Inside a robot's wrist, this shaft takes drive from a belt pulley to a small mitre gear at up to 6,000 rpm and 0.17 N m. Measured outward from the point where the two mitre gear axes cross, the gear (5 mm bore) occupies 6.2 to 14.3 mm with its M3 set screws at 11.7, a 5 × 9 × 3 mm bearing starts at 14.3, a 5 × 13 × 4 mm bearing starts at 34.2, and the pulley (5 mm bore) runs from 39.5 to 45.5 with its set screws at 42.5. The shaft enters from the gear end, must not creep inward and jam the mesh, has free space down to 4 mm from the crossing point, runs in grease at that end, and is needed 1,200 times a year.

Torque is small: 16 × 166 / (π × 4.5³) gives about 9 MPa where a flat leaves 4.5 mm of the shaft, so plain C45 will do. What matters is fit and end location.

Gear, bearings and pulley all have 5 mm bores, so the shaft is one diameter, ground to 5.006 mm for a light press in the bearings. A 7 mm head, 1.5 mm thick, stops the gear from sliding off toward the mesh.

The mesh pushes the gear outward, against the first bearing. A 4.8 mm circlip groove just beyond the second bearing handles the other direction: the clip meets the inner ring before the gear can run into its mate.

Two flats, 0.5 mm deep, each take one set screw, of the gear and of the pulley, so the drive does not rest on friction alone. The shaft is turned from bar, milled, ground and blackened.

The part in FreeCAD (millimetres):

```python
"""J6 pinion shaft."""

import FreeCAD as App
import Part
from FreeCAD import Vector

JOURNAL_FIT = 0.006
LEAD, SHORT_LEAD = 0.5, 0.3  # lead-in chamfers

J5_NOSE = 3.2
SHAFT_FLAT = 0.5
B_695_BORE, B_695_WIDTH = 5, 4
CIRCLIP_T, CIRCLIP_GROOVE = 0.6, 4.8
GROOVE_PLAY = 0.1  # a groove is so much wider than its ring

J5_SEAT = 31
WRIST_PULLEY_AT = 39.5
MITRE_FRONT = 6.2


def shaft_flat(d, low, high):
    return Part.makeBox(1, 2 * d, high - low, Vector(d / 2 - SHAFT_FLAT, -d, low))


J5_OUTER_JOURNAL = J5_SEAT + J5_NOSE

start, end = MITRE_FRONT - 1.5, WRIST_PULLEY_AT + 6
collar = 7 / 2
journal = (B_695_BORE + JOURNAL_FIT) / 2  # the shaft for a pressed inner ring

# The groove just beyond the bearing
groove = CIRCLIP_GROOVE / 2
face = J5_OUTER_JOURNAL + B_695_WIDTH
groove_low, groove_high = face - GROOVE_PLAY, face + CIRCLIP_T

# The (radius, level) outline of the turned piece, its outer corners chamfered
points = [
    (0, start),
    (collar - SHORT_LEAD, start),
    (collar, start + SHORT_LEAD),
    (collar, MITRE_FRONT - SHORT_LEAD),
    (collar - SHORT_LEAD, MITRE_FRONT),
    (journal, MITRE_FRONT),
    (journal, groove_low),
    (groove, groove_low),
    (groove, groove_high),
    (journal, groove_high),
    (journal, end - LEAD),
    (journal - LEAD, end),
    (0, end),
    (0, start),
]
profile = Part.Face(Part.makePolygon([Vector(r, 0, z) for r, z in points]))
shaft = profile.revolve(Vector(0, 0, 0), Vector(0, 0, 1), 360)

result = shaft.cut([shaft_flat(5, 9.3, 14), shaft_flat(5, 40, 44.8)])
Part.show(result)
```
